The thin arm tube of a heavy flying crane is overstressed where the body grips it. This part reinforces it from inside. All distances run from the tube's root end.
- Tube: 127 mm outside, 1.8 mm wall, bore 123.4 mm, aluminium 7075.
- Two clamps, each 15 mm wide, grip the tube at 10 and 312 mm.
- A rotor lifts with up to 3.08 kN at 1,940 mm, all through each flight.
- An M6 clocking screw enters from the top at 10 mm and reaches 7.5 mm inside the tube's outer surface.
- A 10 mm hose and a 9 mm cable with a 15 mm plug must pass through.
- Stress at the outer clamp should stay near 120 MPa.
- Forty a year.

At the outer clamp the moment is 3.08 kN × 1.628 m = 5.0 kN m, and the bare tube would bear 229 MPa. A second tube inside it is the simplest cure: 123 mm across with a 2 mm wall, in the same 7075. It doubles the section's stiffness and brings the stress down to 115 MPa.

The outside is 0.4 mm smaller than the bore, which leaves 0.2 mm all round for adhesive. A bond spreads the load along the whole length and needs no rivet holes in the tube's stressed wall.

The length is 800 mm. Where the sleeve ends, the moment has fallen to 3.5 kN m and the bare tube bears 161 MPa. A shorter sleeve would raise that.

It is drawn tube, sawn to length, with one 6.2 mm hole, 10 mm from the end, for the clocking screw. The bore of 119 mm leaves ample room for hose and plug.

CAD program (CadQuery, mm):

```python
"""Root sleeve."""

import cadquery as cq

SLEEVE_D, SLEEVE_WALL, SLEEVE_L = 123, 2, 800  # doubles the root: 90 N/mm at the rotor, first mode 9.2 Hz, under half the rotor's speed
ROOT_CLAMPS = (130, 432)
TUBE_FROM = ROOT_CLAMPS[0] - 10
LOCK_HOLE = 6.2  # takes the tip of a screw that clocks the tube
ROOT_LOCK_X = ROOT_CLAMPS[0] - TUBE_FROM

tube = (
    cq.Workplane("YZ")
    .circle(SLEEVE_D / 2)
    .circle(SLEEVE_D / 2 - SLEEVE_WALL)
    .extrude(SLEEVE_L)
)
lock_hole = (
    cq.Workplane("XY", origin=(ROOT_LOCK_X, 0, SLEEVE_D / 2))
    .circle(LOCK_HOLE / 2)
    .extrude(-3 * SLEEVE_WALL)
)

result = tube.cut(lock_hole)
```
